The sensor head of a robot tilts on this shaft, which joins a strain wave reducer to the head's side cheek. Holding the head takes about 6 Nm; the reducer is rated at 40 Nm and can reach 80 Nm.

Zero is the reducer housing's outer face, positive inward. The aluminium cheek, 20 mm bore, lies from −22 to −2, with a 6 mm keyway. A loose ring fills −2 to 2. A preloaded pair of angular contact bearings, 20 × 42 mm, lies from 2 to 26. A cap against the cheek at −22 pulls cheek, ring and inner races together. A fixed plate with a 36 mm bore surrounds the shaft from 26 to 30.

The reducer's flexible cup seats at 38, centred on a 16 mm bore 5 mm deep, with eight M5 screws on a 24 mm circle. One a year.

One clamp has to hold the cheek and preload the bearings, so the shaft is a straight stack. Its outer end stops at −21.7, 0.3 mm inside the cheek, and the cap's M6 screw therefore squeezes the parts and not the shaft.

The shaft is C45 bar, turned and ground. The bearing seat is 0.008 mm over 20 mm for a light press, and the outer length is slightly under so that cheek and ring slide on. A 26 mm shoulder backs the inner race alone.

The 35 mm flange passes the 36 mm plate and leaves about 3 mm of steel outside the M5 threads. It is 11 mm thick, and the core holes go 10.1 mm deep, so they must be flat-bottomed. A ground 16 mm pilot, 3 mm long, centres the cup.

A 6 × 6 × 18 key drives the cheek. Even with the section reduced to 16.5 mm there, 80 Nm gives about 91 MPa of shear.

CAD program (build123d, mm):

```python
"""Tilt shaft."""

import math
from collections import namedtuple
from build123d import *

UP = (0, 0, 1)
DOWN = (0, 0, -1)
SUNK = (Align.CENTER, Align.CENTER, Align.MAX)
PITCH = {3: 0.5, 4: 0.7, 5: 0.8, 6: 1, 8: 1.25, 16: 2}
LEAD_IN = 0.5
BEARING_FIT = 0.008
SLIP_FIT = -0.03
TIGHT = 0.02  # off a hole or keyseat that grips a bought part
PILOT_FIT = -0.01
CLAMP_GAP = 0.3
Key = namedtuple("Key", "width height length shaft_depth hub_depth")
SMALL_KEY = Key(6, 6, 18, 3.5, 2.8)


def ring(radius, count, start=0):
    """Holes evenly spaced on a circle."""
    turns = [math.radians(start + 360 * k / count) for k in range(count)]
    return [(radius * math.cos(t), radius * math.sin(t)) for t in turns]


def at(z, points, dx=0, dy=0):
    return [(x + dx, y + dy, z) for x, y in points]


HUB_CAP = [(-35, 42), (-22, 0)]
TILT_SHAFT = [(HUB_CAP[1][0] + CLAMP_GAP, 20 + SLIP_FIT), (2, 20 + BEARING_FIT), (26, 26), (27, 35), (38, 16 + PILOT_FIT), (41, 0)]
TILT_SHAFT_KEY = (-11.2, 20, SMALL_KEY)
FLEXSPLINE_SCREWS = ring(12, 8, 22.5)
FLEXSPLINE_Z = TILT_SHAFT[-2][0]


def mouths(points, normal):
    return Locations(*[Plane(p, z_dir=normal) for p in points])


def drill(points, normal, d, depth):
    with mouths(points, normal):
        Cylinder(d / 2, depth, align=SUNK, mode=Mode.SUBTRACT)


def tap(points, normal, d, depth):
    """Blind tapped holes; the core hole goes two pitches further."""
    drill(points, normal, d, depth)
    drill(points, normal, d - PITCH[d], depth + 2 * PITCH[d])


def contour(steps, inside=False, chamfer=LEAD_IN):
    """The (z, radius) line of a stepped shaft or bore; corners that stand out are chamfered."""
    line, out = [], -1 if inside else 1
    radii = [None, *[d / 2 for _, d in steps[:-1]], None]
    for k, ((z0, d), (z1, _)) in enumerate(zip(steps, steps[1:])):
        r = d / 2
        proud = [other is None or out * (r - other) > 1.5 * chamfer for other in (radii[k], radii[k + 2])]
        line += [(z0, r - out * chamfer), (z0 + chamfer, r)] if proud[0] else [(z0, r)]
        line += [(z1 - chamfer, r), (z1, r - out * chamfer)] if proud[1] else [(z1, r)]
    return line


def lines(outside, bore=None):
    """Outer and inner line of a turned piece; the bore is a diameter or a list of steps."""
    if bore is None:
        return contour(outside), [(outside[0][0], 0), (outside[-1][0], 0)]
    return contour(outside), contour(bore if isinstance(bore, list) else [(outside[0][0], bore), outside[-1]], True)


def half_section(outer, inner):
    with BuildSketch(Plane.XZ) as sketch:
        Polygon(*[(r, z) for z, r in outer + inner[::-1]], align=None)
    return sketch.sketch


def turn(outside, bore=None):
    revolve(half_section(*lines(outside, bore)), Axis.Z)


def key_slot(z, d, key):
    """A closed keyseat in a shaft, on its +x side."""
    with BuildSketch(Plane.YZ.offset(d / 2 - key.shaft_depth)) as sketch:
        with Locations((0, z)):
            SlotOverall(key.length, key.width - TIGHT, rotation=90)
    extrude(sketch.sketch, key.height, mode=Mode.SUBTRACT)


with BuildPart() as part:
    turn(TILT_SHAFT)
    key_slot(*TILT_SHAFT_KEY)
    tap([(0, 0, TILT_SHAFT[0][0])], DOWN, 6, 14)
    tap(at(FLEXSPLINE_Z, FLEXSPLINE_SCREWS), UP, 5, 8.5)

result = part.part
```
